- Background: a van's cargo door is a shallow aluminium pan, 25 mm deep, of 1.5 mm sheet. It turns on an upright pin at its top and bottom corners. The sheet alone is too thin to hold a pivot.
- Job: carry a plastic bush, 12 mm outside, that reaches 19.5 mm past the inside of the pan's edge.
- The pivot's axis lies 14 mm from the door's side and 11.5 mm behind its outer face. The 12.5 mm hole in the edge is already there.
- The pan's bends have an inner radius of 1.5 mm.
- Someone who pulls the open door against its stay loads the upper pivot with about 1.3 kN sideways.
- It must join the aluminium pan for good. Outdoors.
- Quantity: 1,200 a year, the same at all corners.

The axis is 11.5 mm behind the outer face, which is 10 mm behind the sheet's inside. A 20 mm square bar laid against the sheet therefore has the axis in its middle, and its 20 mm of height takes the bush's 19.5. Its 2 mm corner radius clears the bend of 1.5.

The block is sawn from 6063-T6 bar, which welds to the pan, and has one reamed 12 mm hole. The hole leaves 4 mm on each side: 1,300 / (2 x 4 x 20) = 8 MPa. On the bush the load is 1,300 / (12 x 19.5) = 5.6 MPa.

It is 40 mm long, with 10 mm on one side of the axis and 30 on the other. The short end clears the door's side; the long end gives room for welds away from the reamed hole. Being symmetrical top to bottom, it fits all four corners.

The part in CadQuery (millimetres):

```python
"""Pivot block. The origin lies on the pivot's axis at half the block's height; z runs along the axis, x away from the door's near side."""

import cadquery as cq

PIVOT_BLOCK = (40, 20)
PIVOT_BUSH_D = 12
STIFFENER_R = 2

PIVOT_BLOCK_HEEL = 10

length, size = PIVOT_BLOCK
pivot = (
    cq.Workplane("YZ", origin=(-PIVOT_BLOCK_HEEL, 0, 0))
    .rect(size, size)
    .extrude(length)
    .edges("|X")
    .fillet(STIFFENER_R)
    .faces(">Z")
    .workplane(origin=(0, 0, 0))
    .hole(PIVOT_BUSH_D)
)

result = pivot
```
